- Holds an upright 9.5 mm rod for a cowbell behind a pair of drums, and clamps the drums' brackets beneath it.
- Datum: top of the upper bracket, on the axis of an M8 stud that rises 36.5 mm.
- An oblong peg, 14 mm wide and 20 mm front to back with 2 mm corners, stands 2.5 mm above the datum. It must stop this part from turning.
- The rod stands behind the stud, 15 degrees toward the left drum. An M6 wing screw locks it.
- A wing nut, 31 mm across, presses down round the stud through a loose sleeve, 14 mm across and 16 mm long, and needs finger room.
- Drum hoops stand 25 mm to each side of the stud, up to 36 mm high, and curve away behind.
- A knock of 50 N comes at the rod's tip, about 300 mm up.
- 3,000 a year, bright finish.

One zinc die casting, chromed, combines a sole, a rising arm and an upright block. The sole is 39 × 30 × 8 mm and, turned 15 degrees, still passes between the hoops. Its underside has a 3 mm deep pocket for the peg with 0.2 mm of play a side, turned so that the arm points where the rod is wanted.

The arm carries the rod 45 mm back, which leaves the wing nut free to turn. Two ribs along its edges stiffen it against knocks; the sleeve stands between them and lifts the nut's wings over them.

A 57 mm long bore, drilled to 9.7 mm, guides the rod. At the root of the 15 mm neck, 50 N × 232 mm on a section modulus of about 266 mm³ gives 44 MPa, low for zinc. The wing screw enters a boss from behind. Pockets in the block's back and under the sole keep the walls even for casting.

The model, in FreeCAD:

```python
"""Bell holder."""

from math import radians, tan

import FreeCAD as App
import Part
from FreeCAD import Vector

PEG_W = 14
PEG_L = 20
PEG_R = 2
HOLDER_YAW, SOLE_W, SOLE_L, SOLE_T, SOLE_POCKET, ARM_W, ARM_T = 15, 39, 30, 8, 3, 25, 5.5
RIB_T, RIB_Z = 4.8, 46  # ribs along both edges of the arm, and where they meet the block
BLOCK_W, BLOCK_L, BLOCK_Z, BLOCK_H, NECK_D, NECK_H = 28, 18, 24, 42, 15, 15
BELL_Y = 45
BELL_D = 9.5
BELL_SCREW_Z = 44
BELL_BOSS = 15
POCKET_PITCH, POCKET_W, POCKET_WALL = 17, 4, 4  # pockets in the back of the holder
SLIP = 0.2
DRAFT = 1
CORE_DRAFT = 2

O = Vector(0, 0, 0)
X = Vector(1, 0, 0)
Z = Vector(0, 0, 1)


def boss(d, start, end, draft=DRAFT):
    """A round boss, d across at start, that narrows toward end."""
    way = end - start
    end_r = d / 2 - way.Length * tan(radians(draft))
    return Part.makeCone(d / 2, end_r, way.Length, start, way)


def bore(d, start, end):
    way = end - start
    return Part.makeCylinder(d / 2, way.Length, start, way)


def wedge(w, l, h, w_draft, l_draft):
    """A w by l block on z = 0 that narrows upward, with a draft for each direction."""
    x, y = w / 2, l / 2
    x2, y2 = x - h * tan(radians(w_draft)), y - h * tan(radians(l_draft))
    return Part.makeWedge(-x, 0, -y, -y2, -x2, x, h, y, y2, x2).rotated(O, X, 90)


def rounded_block(w, l, h, r, draft):
    """A w by l block on z = 0 with corners of radius r that narrows upward."""
    x, y = w / 2 - r, l / 2 - r
    corner = Part.makeCone(r, r - h * tan(radians(draft)), h, O, Z, 90)
    corners = [
        corner.rotated(O, Z, angle).translated(Vector(i * x, j * y, 0))
        for i, j, angle in ((1, 1, 0), (-1, 1, 90), (-1, -1, 180), (1, -1, 270))
    ]
    block = wedge(w, 2 * y, h, draft, 0).multiFuse([wedge(2 * x, l, h, 0, draft)] + corners)
    return block.removeSplitter().Solids[0]


def slot(length, w, h, draft=CORE_DRAFT):
    """A slot along y on z = 0 that narrows upward."""
    y = (length - w) / 2
    end = Part.makeCone(w / 2, w / 2 - h * tan(radians(draft)), h, O, Z, 180)
    ends = [end.translated(Vector(0, y, 0)), end.rotated(O, Z, 180).translated(Vector(0, -y, 0))]
    return wedge(w, 2 * y, h, draft, 0).multiFuse(ends).removeSplitter().Solids[0]


def rectangle(w, l, z):
    x, y = w / 2, l / 2
    return Part.makePolygon(
        [Vector(-x, -y, z), Vector(x, -y, z), Vector(x, y, z), Vector(-x, y, z), Vector(-x, -y, z)]
    )


def side_profile(points):
    """A (y, z) outline extruded well past both sides of the arm."""
    outline = [Vector(-ARM_W, y, z) for y, z in points + points[:1]]
    return Part.Face(Part.makePolygon(outline)).extrude(Vector(2 * ARM_W, 0, 0))


def edges_above(shape, z):
    return [edge for edge in shape.Edges if edge.CenterOfMass.z > z]


top, rear = BLOCK_Z + BLOCK_H, BELL_Y + BLOCK_L / 2
# The underside of the arm, as (y, z).
(y0, z0), (y1, z1) = (SOLE_L / 2, 0), (BELL_Y - BLOCK_L / 2, BLOCK_Z)

arm = side_profile(
    [(y0, z0), (y1, z1), (y1 + 3.5, z1), (y1 + 3.5, z1 + 2.2 * ARM_T), (y0 - 1.35 * ARM_T, z0)]
).common(wedge(ARM_W, 4 * BELL_Y, top, DRAFT, DRAFT))

rib_profile = side_profile(
    [(y0, z0), (y1, z1), (y1 + 3.5, z1), (y1 + 3.5, RIB_Z), (2 - y0, SOLE_T - 0.5)]
)
rib_limits = wedge(RIB_T, 4 * BELL_Y, top, DRAFT, DRAFT)
ribs = [
    rib_profile.common(rib_limits.translated(Vector(side * (ARM_W - RIB_T) / 2, 0, 0)))
    for side in (-1, 1)
]

sole = Part.makeLoft(
    [rectangle(SOLE_W, SOLE_L, 0), rectangle(ARM_W + 2, SOLE_L - 0.4, SOLE_T)], True, True
)
sole = sole.makeFillet(1.5, edges_above(sole, 0.01))

block = rounded_block(BLOCK_W, BLOCK_L, BLOCK_H, 3, DRAFT)
block = block.makeFillet(2, edges_above(block, BLOCK_H - 0.01))
block = block.translated(Vector(0, BELL_Y, BLOCK_Z))

peg_pocket = rounded_block(
    PEG_W + 2 * SLIP, PEG_L + 2 * SLIP, SOLE_POCKET, PEG_R, CORE_DRAFT
).rotated(O, Z, -HOLDER_YAW)

# cored under the ribs
sole_pocket = slot(SOLE_L - 2 * POCKET_WALL, POCKET_W, SOLE_POCKET)
sole_pockets = [sole_pocket.translated(Vector(side * ARM_W / 2, 0, 0)) for side in (-1, 1)]

back_pocket = slot(BLOCK_H - 2 * POCKET_WALL, POCKET_W, BLOCK_L - POCKET_WALL).rotated(O, X, 90)
back_pockets = [
    back_pocket.translated(Vector(side * POCKET_PITCH / 2, rear, BLOCK_Z + BLOCK_H / 2))
    for side in (-1, 1)
]

neck = boss(NECK_D, Vector(0, BELL_Y, top - 3), Vector(0, BELL_Y, top + NECK_H))
neck = neck.makeFillet(1, edges_above(neck, top + NECK_H - 0.01))
screw_boss = boss(
    11, Vector(0, BELL_Y + BELL_D / 2, BELL_SCREW_Z), Vector(0, BELL_Y + BELL_BOSS, BELL_SCREW_Z)
)

holder = sole.multiFuse([block, arm] + ribs + [neck, screw_boss]).removeSplitter()
for tool in [peg_pocket] + sole_pockets + back_pockets:
    holder = holder.cut(tool)
holder = holder.cut(boss(9, Vector(0, 0, SOLE_T), Vector(0, 0, 0), CORE_DRAFT))
holder = holder.cut(
    bore(BELL_D + SLIP, Vector(0, BELL_Y, BLOCK_Z - 1), Vector(0, BELL_Y, BLOCK_Z + BLOCK_H + NECK_H))
)
holder = holder.cut(
    bore(6, Vector(0, BELL_Y, BELL_SCREW_Z), Vector(0, BELL_Y + BELL_BOSS, BELL_SCREW_Z))
)

result = holder.removeSplitter()
Part.show(result)
```
